- One of two rods that clamp a pasta cutter's caps, plates and covers into a stiff box.
- Datum: the seat for its head, at the bottom of a well 7.6 mm across and 2.6 mm deep. Nothing may stand proud of the well.
- It passes through 4.5 mm holes.
- At the far end an M4 thread in cast aluminium starts 152.2 mm from the seat and is 9 mm deep.
- Clamping force: about 1250 N, set by a torque of 1 N m from the head's end.
- The user may undo it now and then to reach the inside.
- Dough, flour and damp air are nearby.
- 60,000 a year.

The far thread sets the length. At 160 mm under the head the rod engages 7.8 mm of aluminium, nearly two diameters, and stops 1.2 mm short of the thread's end.

304 stainless wire resists the damp. The thread is rolled, so the shank is simply the wire at rolling diameter, 3.55 mm, and nothing has to be drawn down. At 1250 N the shank carries 127 MPa and the thread about 142 MPa. The long shank stretches about 0.1 mm, which helps to keep the clamp tight as the parts settle.

The head is headed from the same wire in two blows. It is 7 mm across and 2.4 mm high, so it sits 0.2 mm below the well's rim, with a crowned edge. A 2.5 mm hexagon socket, 1.5 mm deep, takes the key, since a well this narrow has no room for a spanner.

CAD program (CadQuery, mm):

```python
"""Tie rod."""

import math

import cadquery as cq

ROD_L = 160
ROD_THREAD = 4
ROD_PITCH = 0.7
THREAD_L = 12
ROD_BLANK = ROD_THREAD - 0.65 * ROD_PITCH  # the shank is the wire on which the thread is rolled
ROD_HEAD_D, ROD_HEAD_H, ROD_CROWN, ROD_KEY, ROD_KEY_DEPTH = 7, 2.4, 1.5, 2.5, 1.5

head = (
    cq.Workplane("XY")
    .circle(ROD_HEAD_D / 2)
    .extrude(ROD_HEAD_H)
    .faces(">Z")
    .edges()
    .fillet(ROD_CROWN)
)

rod_end = cq.Workplane("XY", origin=(0, 0, -ROD_L))
shank = rod_end.circle(ROD_BLANK / 2).extrude(ROD_L)
thread = rod_end.circle(ROD_THREAD / 2).extrude(THREAD_L)

key = (
    cq.Workplane("XY", origin=(0, 0, ROD_HEAD_H))
    .polygon(6, ROD_KEY / math.cos(math.pi / 6))
    .extrude(-ROD_KEY_DEPTH)
)

result = head.union(shank).union(thread).cut(key)
```
